Small gear shafts pass through the side walls of a pool robot's chassis and run in pool water. Needed: the bearing that sits in the wall, four to a robot, 80,000 a year.

Datum is the outer end face of the wall's boss, in mm.
- Hole in the boss: 18.0 across at the datum, narrowing inward by 0.6° a side, with a 0.5 chamfer at its mouth. The wall ends 12.5 to 12.8 inward.
- Shaft journal: 13.9 or 14.0 across at the datum, with the same taper.
- A shoulder on the shaft stands at least 2.4 outward; another part turns 14.4 inward.
- Radial load up to 340 N for a second, speed up to 120 rpm, both ways.
- It is fitted from outside by hand, without tools, and must stay in when the shaft is pulled out.

The bush must hold itself, run wet and fit two nearly equal journals. HDPE slides without grease and is soft enough to snap in if its end is slotted, so a moulded bush needs no screw or glue.

The body is 17.96 mm across at the boss face and follows the hole's 0.6° taper. At its inner end a bead, 0.42 mm proud, squeezes through the hole and springs out behind the wall. The grip between flange and bead is 13 mm, which leaves 0.2 to 0.5 mm over the wall, enough for the bead to open. A bevel at the tip leads it in.

Six slots through the body's wall, 10 mm long from the inner end, let the bush be fitted by hand. They are 1.2 mm wide at their root and widen toward the inner end by 0.6° a side, for the mould. Without them the bead would be a closed ring, 18.53 mm across, which the hole must squeeze by 3% at its 18 mm mouth, where the push is greatest, and by 4% at its narrow inner end. At 500 N/mm² for HDPE so strained, the formula for ring snap-fits gives about 300 N round such a bead; the bevel and a friction of 0.25 make that 1.5 times as much, a push of over 400 N. Each finger between the slots bends as a beam instead: 3 x 900 x 4.6 x 0.265/9.1³ = 4.4 N, so the push is only 6 x 4.4 x 1.5 = 40 N.

The flange is 22 mm across and 2 mm thick. It stops the bush and keeps the shaft's shoulder off the chassis.

The bore is 14.2 mm at the datum and tapers with the journals, so their play is 0.2 or 0.3 mm. The load gives about 340/(14 x 16) = 1.5 N/mm² on average, or 1.7 with the slots.

The part in build123d (millimetres):

```python
"""Gear bush. Its bead snaps behind the chassis' wall. z points outward; the datum, the boss's outer end face, lies at z = 161."""

import math
from build123d import *

DRAFT = 0.6  # degrees, on hidden walls
JOURNAL_D, BUSH_D, BUSH_Y = 14, 18, (147, 161, 163)
GEAR_PLAY = 0.2
SLOTS, SLOT_W, SLOT_LONG = 6, 1.2, 10  # they part the inner end into fingers, so that the bead snaps in by hand


def slope(degrees):
    return math.tan(math.radians(degrees))


def outline(points, grow=0):
    """A face through corners (u, v) or (u, v, radius), grown all round."""
    face = Face(Wire.make_polygon([p[:2] for p in points]))
    face = face if face.normal_at().Z > 0 else Face(Wire.make_polygon([p[:2] for p in points[::-1]]))
    for u, v, *r in points:
        if r and r[0]:
            face = face.fillet_2d(r[0], [face.vertices().sort_by_distance((u, v, 0))[0]])
    return Face(face.outer_wire().offset_2d(grow, kind=Kind.INTERSECTION)) if grow else face


def turned(points):
    """A half section (r, z), revolved about z."""
    return Solid.revolve(Plane.XZ * outline(points), 360, Axis.Z)


def taper(r, y):
    """The radius at y of a drafted seat or journal that measures r where the chassis' bosses end."""
    return r + (y - BUSH_Y[1]) * slope(DRAFT), y


y0, y1, y2 = BUSH_Y
r, bore = BUSH_D / 2 - 0.02, (JOURNAL_D + GEAR_PLAY) / 2
# A slot widens from its root toward the inner end, for draft
root, foot = SLOT_W / 2, SLOT_W / 2 + (SLOT_LONG + 1) * slope(DRAFT)
slot = Solid.extrude(Plane.XZ * outline([(-root, y0 + SLOT_LONG), (root, y0 + SLOT_LONG), (foot, y0 - 1), (-foot, y0 - 1)]), (0, -BUSH_D, 0))
with BuildPart() as bush:
    add(turned([taper(bore, y0), taper(r - 0.3, y0), taper(r + 0.42, y0 + 0.8), taper(r + 0.42, y0 + 1), taper(r, y0 + 1), (r, y1), (r + 2, y1), (r + 2, y2),
                (bore + 0.5, y2), taper(bore, y2 - 0.5)]))
    with PolarLocations(0, SLOTS):
        add(slot, mode=Mode.SUBTRACT)

result = bush.part
```
